Welding wire leaves a turning reel through a conduit, whose end must be held still above the reel's middle, with its axis 385 mm above the spindle. The reel is 620 mm across and 150 mm wide, on a horizontal spindle; behind it stands a 40 mm post centred 145 mm from the reel's middle, and beyond the post a fixed 25 mm spindle tail runs on to 205 mm. On the other side the spindle ends at 115 mm. The conduit can pull 50 N sideways, and the holder must come off so that the reel can be changed. Eighty are needed a year.

The spindle's tail is fixed and runs out clear beyond the post, so the holder starts there and reaches over the reel. It is one 14 mm S235 round bar, bent twice to a 28 mm radius.

- **Shape:** the legs stand 185 mm either side of the middle, which leaves 13 mm to the post. The top bar is 420 mm above the spindle, 103 mm clear of the reel, so the conduit's eye can hang beneath it.
- **Fixing:** one leg drops through a cross hole in the tail. A 6.6 mm hole drilled through it at spindle height takes an M6 bolt from the tail's end, so the hoop can't turn or lift out. One bolt frees it.
- **Far leg:** it comes down past the spindle's end and stands free.
- **Diameter:** 50 N at about 400 mm is 20 N m, or 74 MPa in bending where the plain bar enters the tail. The bolt hole lies halfway through the tail, where half of that moment is left; against a pull in the hoop's plane the drilled section has only 87 mm³, so it reaches about 115 MPa, half the yield of S235. A 10 mm bar would reach about 200 MPa where it is plain, and sway; the same bolt hole would leave it only 14 mm³ and about 700 MPa, so it would bend there for good.

CAD program (CadQuery, mm):

```python
"""Reel hoop."""

import cadquery as cq

HOOP_D = 14
HOOP_W = 370
HOOP_H = 420
HOOP_R = 28
CLEAR = {3: 3.4, 4: 4.5, 5: 5.5, 6: 6.6, 8: 9, 10: 11, 12: 13.5, 16: 17.5}

path = (
    cq.Workplane("XZ")
    .moveTo(-HOOP_W / 2, -20)
    .lineTo(-HOOP_W / 2, HOOP_H - HOOP_R)
    .tangentArcPoint((HOOP_R, HOOP_R))
    .lineTo(HOOP_W / 2 - HOOP_R, HOOP_H)
    .tangentArcPoint((HOOP_R, -HOOP_R))
    .lineTo(HOOP_W / 2, -20)
)

hoop = cq.Workplane("XY", origin=(-HOOP_W / 2, 0, -20)).circle(HOOP_D / 2).sweep(path)

hole = (
    cq.Workplane("YZ", origin=(-HOOP_W / 2 - HOOP_D, 0, 0))
    .circle(CLEAR[6] / 2)
    .extrude(2 * HOOP_D)
)

result = hoop.cut(hole)
```
